Drive wheel body for a small robot car, pushed onto a gearbox shaft by hand. z runs outward along the axle from the tyre's middle.

- Shaft: 5.4 mm round with two flats 3.6 mm apart, 7.5 mm long. Its tip is at z -9.3. The gearbox face round it is at z -17.2.
- Fixed screw heads reach out to z -12.7, between 19.5 and 25.1 mm from the axis.
- Rubber tyre: its two beads are 48.4 mm inside, each 1.8 mm wide, with outer faces 21 mm apart. It needs a shoulder outside each bead, up to 51.6 mm across.
- Load: 6 N at z 0, and 0.08 N m from the shaft.
- The wheel must stay on in use and still pull off for service.
- Colour moulded in. 40,000 a year.

The shaft ends only 3.4 mm beyond the screw heads, so the wheel needs a shallow rim and a deep hub. The rim is 23.4 mm wide, and its inner face runs 1 mm outside the heads. The 8.8 mm hub goes on to z -16.7, 0.5 mm short of the gearbox.

The socket has moulding draft and is loose on the shaft. Four ribs, each 4 mm long, close it to 5.3 x 3.5 mm and are crushed as the wheel goes on. They forgive the spread of moulded sizes better than a full press fit would. The flats carry the torque.

The barrel is 49.4 mm across and stretches the beads by 2%. Flanges 1.2 mm thick keep them in. Two slides in the mould form this bed.

Five spokes, 2.2 mm thick, lie at the outer face. Behind each is a 1.3 mm rib that deepens toward the barrel. ABS takes the colour and holds the thin sections.

The model, in build123d:

```python
"""Rim."""

from math import cos, pi, radians, sin, tan
from build123d import *

DRAFT = 0.6  # degrees, on moulded walls
PLAY = 0.2  # on the diameter of moulded fits
TRACK = 106
SEAM_X = 25.2  # each gearbox's seam and motor axis from the centre line
SHAFT_D = 5.4
SHAFT_FLATS = 3.6
SHAFT_FROM = -18.5
SHAFT_L = 37
SHAFT_TO = SHAFT_FROM + SHAFT_L
RIM_D, RIM_W, FLANGE_T, BARREL_D, RIM_BORE = 51.6, 23.4, 1.2, 49.4, 46.8
RIM_MOUTH_R = 1.2  # recessed in the tyre and rounded, the rim runs 1.1 clear of the motor screws' heads
RIM_RING_D, RIM_RING_Z = 41.4, (8.2, 10)
SPOKES, SPOKE_Z, SPOKE_ROOT_R, SPOKE_TIP_W, SPOKE_BLEND_R = 5, (9, 11.2), 10.2, 3.4, 1.5
DISH_D, DISH_FLOOR, DISH_WALL, HUB_CAP_D, HUB_CAP_Z = 16, 7, 1.6, 9, 10.4
WHEEL_NUT_D, WHEEL_NUT_R, WHEEL_NUT_H = 1.5, 5.6, 1.4
RIB_T, RIB_EDGE = 1.3, [(3.4, 4.4), (20, 3), (23.8, 0.5)]  # radius and height of a rib's free edge, from the hub to the barrel
HUB_D, HUB_CORE_D, SOCKET_L = 8.8, 3.2, 7.4
SOCKET_D, SOCKET_FLATS = SHAFT_D + PLAY, SHAFT_FLATS + PLAY  # at the mouth; with their draft the walls still clear the TT shaft by 0.05 at the floor
CRUSH_D, CRUSH_L, CRUSH_GAPS = 0.6, 4, (3.5, 5.3)  # four ribs close it to the TT wheel's 3.5 x 5.3, and grip with about 40 N
WHEEL_Z = TRACK / 2 - SEAM_X
HUB_END = SHAFT_TO - SOCKET_L - WHEEL_Z


def flatted(diameter, flats):
    """A circle with two flats, which face along y."""
    with BuildSketch() as section:
        Circle(diameter / 2)
        Rectangle(2 * diameter, flats, mode=Mode.INTERSECT)
    return section.sketch


def drafted_hole(diameter, depth):
    """A cored hole from z = 0 upward, which narrows by the draft."""
    with BuildPart() as pin:
        Cone(diameter / 2, diameter / 2 - depth * tan(radians(DRAFT)), depth, align=(Align.CENTER, Align.CENTER, Align.MIN))
    return pin.part


def polar(radius, angle):
    return radius * cos(angle), radius * sin(angle)


side, lean = RIM_W / 2, tan(radians(DRAFT))
dish_back = DISH_FLOOR - DISH_WALL
with BuildPart() as rim:
    # Barrel with a flange for each tyre bead, and the ring that the spokes meet
    with BuildSketch(Plane.XZ) as barrel:
        Polygon((RIM_BORE / 2, -side), (RIM_D / 2, -side), (RIM_D / 2, FLANGE_T - side), (BARREL_D / 2, FLANGE_T - side),
                (BARREL_D / 2, side - FLANGE_T), (RIM_D / 2, side - FLANGE_T), (RIM_D / 2, side), (RIM_BORE / 2, side),
                (RIM_BORE / 2 - 0.4, RIM_RING_Z[1]), (RIM_RING_D / 2, RIM_RING_Z[1]), (RIM_RING_D / 2, RIM_RING_Z[0]),
                (RIM_BORE / 2 - RIM_W * lean, RIM_RING_Z[0]), align=None)
        faces = barrel.vertices().group_by(Axis.Y)
        ring = [v for v in barrel.vertices() if RIM_RING_D / 2 < v.X < RIM_BORE / 2 - 0.1]
        fillet(faces[-1] + ring + [faces[0].sort_by(Axis.X)[-1]], 0.5)
        fillet(barrel.vertices().sort_by_distance((RIM_BORE / 2, -side, 0))[0], RIM_MOUTH_R)
    revolve(axis=Axis.Z)
    # Star of spokes
    with BuildSketch(Plane.XY.offset(SPOKE_Z[0])) as star:
        tip_r = RIM_BORE / 2 + 0.2
        corners = [(tip_r, -SPOKE_TIP_W / 2 / tip_r), (tip_r, SPOKE_TIP_W / 2 / tip_r), (SPOKE_ROOT_R, pi / SPOKES)]
        Polygon(*[polar(r, a + 2 * pi * k / SPOKES) for k in range(SPOKES) for r, a in corners], align=None)
        fillet(star.vertices().sort_by_distance((0, 0, 0))[:SPOKES], SPOKE_BLEND_R)
    extrude(amount=SPOKE_Z[1] - SPOKE_Z[0])
    # A rib behind each spoke, which deepens toward the barrel
    with BuildPart():
        (root_r, root_z), (end_r, end_z) = RIB_EDGE[0], RIB_EDGE[-1]
        with BuildSketch(Plane.XY.offset(SPOKE_Z[0])):
            with PolarLocations(root_r, SPOKES):
                Rectangle(end_r - root_r, RIB_T, align=(Align.MIN, Align.CENTER))
        extrude(amount=end_z - SPOKE_Z[0], taper=DRAFT)
        with BuildSketch(Plane.XZ):
            Polygon((0, root_z), (0, -side), (end_r, -side), *RIB_EDGE[::-1], align=None)
        revolve(axis=Axis.Z, mode=Mode.SUBTRACT)
    # Hub and dish
    with BuildSketch(Plane.XZ) as hub:
        Polygon((0, HUB_END), (HUB_D / 2 - 0.3, HUB_END), (HUB_D / 2, HUB_END + 0.3), (HUB_D / 2 + (dish_back - HUB_END) * lean, dish_back),
                (DISH_D / 2, dish_back), (DISH_D / 2 + DISH_WALL, SPOKE_Z[0]), (0, SPOKE_Z[0]), align=None)
        fillet(hub.vertices().group_by(Axis.Y)[2], DISH_WALL / 2)
    revolve(axis=Axis.Z)
    with BuildSketch(Plane.XZ):
        Polygon((HUB_CAP_D / 2, DISH_FLOOR), (DISH_D / 2 - 1, DISH_FLOOR), (DISH_D / 2, SPOKE_Z[1]), (0, SPOKE_Z[1]), (0, HUB_CAP_Z),
                (HUB_CAP_D / 2 - 0.6, HUB_CAP_Z), (HUB_CAP_D / 2 - 0.2, HUB_CAP_Z - 0.4), align=None)
    revolve(axis=Axis.Z, mode=Mode.SUBTRACT)
    with Locations((0, 0, DISH_FLOOR)), PolarLocations(WHEEL_NUT_R, SPOKES):
        Cylinder(WHEEL_NUT_D / 2, WHEEL_NUT_H, align=(Align.CENTER, Align.CENTER, Align.MIN))
    # Socket for the shaft, with a lead-in, the core behind it, and crush ribs
    with BuildSketch(Plane.XY.offset(HUB_END)):
        add(flatted(SOCKET_D, SOCKET_FLATS), rotation=90)
    extrude(amount=SOCKET_L, taper=DRAFT, mode=Mode.SUBTRACT)
    chamfer(rim.faces().sort_by(Axis.Z)[0].inner_wires()[0].edges(), 0.4)
    with Locations((0, 0, HUB_END + SOCKET_L)):
        add(drafted_hole(HUB_CORE_D, HUB_CAP_Z - DISH_WALL - HUB_END - SOCKET_L), mode=Mode.SUBTRACT)
        with Locations(*[polar((CRUSH_GAPS[k % 2] + CRUSH_D) / 2, k * pi / 2) for k in range(4)]):
            Cylinder(CRUSH_D / 2, CRUSH_L, align=(Align.CENTER, Align.CENTER, Align.MAX))

result = rim.part
```
